- Lies between a transformer's core and the tape band that holds its loose steel sheets together, and protects both from each other.
- The core's outer leg is 206 mm long and 38 wide. One pad lies on its front face and one on its back, centred on the leg.
- The band is 19 wide and runs lengthwise round the leg: over the pad, round the core's square end and back along the other face. It pulls with about 1,500 N.
- From the core's face to the case there is 59 mm of room, later filled with resin.
- The pad stays in the resin for life, beside windings that may reach about 130 °C (estimated).
- Four go into each transformer, so 8,000 are needed a year.

At the end of the leg, the band would have to turn 90° over the sharp corner of a steel sheet while pulled with 1,500 N. The pad's job is to ease that corner and keep the band off the sheet's face.

I saw it from 3 mm strip of GPO-3, a glass-polyester laminate, in a class 180 grade, as common grades have little or no margin at 130 °C. It takes the heat, is hard enough for the band's edge load and lets the resin bond to it. A straight strip needs no mould, even at 8,000 a year.

Both ends are mitred at 45°. The face on the core is 206 long, the full length of the leg, and the outer face is 200. The band therefore turns in two steps of 45° at each end.

The pad is 25 wide. That leaves 3 mm on each side of the 19 mm band, so a band that wanders a little while it is wound still lies on the pad.

The part in FreeCAD (millimetres):

```python
"""Band pad."""

import FreeCAD as App
import Part
from FreeCAD import Vector

CENTRE_LEG = 76
WINDOW_L = 130
LEG = CENTRE_LEG / 2
CORE_L = WINDOW_L + 2 * LEG
BAND_PAD_W, BAND_PAD_T = 25, 3


def mitred_bar(length, width, thickness):
    """Along z, with its long face on x = 0."""
    end = length / 2
    y = -width / 2
    profile = Part.makePolygon([
        Vector(0, y, -end),
        Vector(thickness, y, thickness - end),
        Vector(thickness, y, end - thickness),
        Vector(0, y, end),
        Vector(0, y, -end),
    ])
    return Part.Face(profile).extrude(Vector(0, width, 0))


def make_band_pad():
    return mitred_bar(CORE_L, BAND_PAD_W, BAND_PAD_T)


result = make_band_pad()
Part.show(result)
```
